- Upright inside an outdoor charging post; it carries the post's outer shell.
- Datum: centre of its foot, z up, y to the back.
- Foot: stands on a flat steel base plate.
- Conduit: rises on the axis, 33.4 mm outside. Its end bushing, 40 mm across, spans z = 687 to 711 and must stay free.
- Two straps, 50 mm high, centred at z = 225 and 625. They bear on the front face at y = -40, and their arms are 52 mm apart.
- Two rubber bumpers, 44 wide and 70 high, sit at the same heights on the back face at y = 40.
- The shell, with its straps slack, is lowered over the top by one person who can't see inside.
- Load: 500 N from any side at z = 755.
- Damp air and condensation, -30 to 50 °C.
- 4,000 a year.

The push gives 500 × 0.755 = 378 N·m at the foot. A rectangular hollow section of 50 × 80 × 4 in S235 has a section modulus of about 19 cm³ lengthwise and 14.6 sideways, so it sees 20 and 26 MPa.

The 50 mm width leaves 1 mm each side inside the straps. The 42 mm inside width passes the 40 mm bushing, also with 1 mm each side.

Stock section needs only sawing to length. Galvanising after the base plate is welded on coats the inside and the weld too.

The top is sawn at 25°, from z = 661 in front to 699 at the back. A strap that lands on it slides forward and down over the front face instead of hanging up on a square end. Even the low front edge stands above the upper strap, which ends at 650, and the high back edge supports the whole bumper.

CAD program (CadQuery, mm):

```python
"""Pole."""

import math

import cadquery as cq

POLE_W = 50
POLE_D = 80
POLE_WALL = 4
POLE_L = 680
POLE_BEVEL = 25

outer = (
    cq.Workplane("XY")
    .rect(POLE_W, POLE_D)
    .extrude(POLE_L + POLE_D)
    .edges("|Z")
    .fillet(2 * POLE_WALL)
)
inner = (
    cq.Workplane("XY")
    .rect(POLE_W - 2 * POLE_WALL, POLE_D - 2 * POLE_WALL)
    .extrude(POLE_L + POLE_D)
    .edges("|Z")
    .fillet(POLE_WALL)
)

# Everything above the bevelled top end
rise = POLE_D * math.tan(math.radians(POLE_BEVEL))
bevel = (
    cq.Workplane("YZ")
    .polyline([
        (-POLE_D, POLE_L - rise),
        (POLE_D, POLE_L + rise),
        (POLE_D, POLE_L + 2 * POLE_D),
        (-POLE_D, POLE_L + 2 * POLE_D),
    ])
    .close()
    .extrude(POLE_W, both=True)
)

result = outer.cut(inner).cut(bevel)
```
